- Sits between two gear cases, bolted side by side to one plate below them, and holds one bearing of a robot's shoulder shaft.
- Datum: the shaft axis and the plane where the cases meet; plus is the shoulder side.
- Each case has a 128 mm bore, opened to 132 mm for the last 5 mm before that plane.
- Bearing: taper roller 32009, outer ring 75 mm, 20 wide, from -3 to +17. It pushes towards minus.
- A 65 mm shaft nut turns on the minus side, starting 5 mm from the plane.
- The shoulder's worm wheel begins at +19.
- Peak load: about 6 kN radial and 4 kN axial.
- Grease on both sides. One per robot, 12 a year.

The two 5 mm recesses make a 10 mm pocket, so the piece is a disc 10 thick and 131.88 in diameter. Once both cases are bolted to their plate it is trapped and needs no screws of its own.

The bearing is 20 wide and the disc only half that. A boss of 92 mm therefore carries the seat on to +17, with 8.5 mm of wall round the ring, and stops 2 mm short of the wheel. On the minus side a lip 2 mm thick closes the seat down to 68 mm. Its inner edge is broken by 0.5 mm and the ring's corner is rounded by about 1 mm, so the axial 4 kN rests between 69 and 73 mm, on 446 mm². That is about 9 MPa, which 6061 bears easily. The lip's bore clears the 65 mm nut, which begins at its outer face, by 1.5 mm all round.

All faces are round one axis, so it is turned from 6061. It runs in grease and stays uncoated.

The model, in FreeCAD:

```python
"""Shoulder partition."""

import FreeCAD as App
import Part
from FreeCAD import Vector

LEAD_IN = 0.5
SLIP = 0.04
CASE_SPIGOT = 132

spigot_r = (CASE_SPIGOT - 3 * SLIP) / 2
shoulder_r = 92 / 2
bore_r = 68 / 2
recess_r = 75 / 2

# Half section as (radius, z). Outer corners get a lead-in.
section = [
    (bore_r + LEAD_IN, -5),
    (spigot_r - LEAD_IN, -5),
    (spigot_r, -5 + LEAD_IN),
    (spigot_r, 5 - LEAD_IN),
    (spigot_r - LEAD_IN, 5),
    (shoulder_r, 5),
    (shoulder_r, 17 - LEAD_IN),
    (shoulder_r - LEAD_IN, 17),
    (recess_r + LEAD_IN, 17),
    (recess_r, 17 - LEAD_IN),
    (recess_r, -3),
    (bore_r + LEAD_IN, -3),
    (bore_r, -3 - LEAD_IN),
    (bore_r, -5 + LEAD_IN),
]
points = [Vector(r, 0, z) for r, z in section]
profile = Part.Face(Part.makePolygon(points + points[:1]))
disc = profile.revolve(Vector(0, 0, 0), Vector(0, 0, 1), 360)

result = disc
Part.show(result)
```
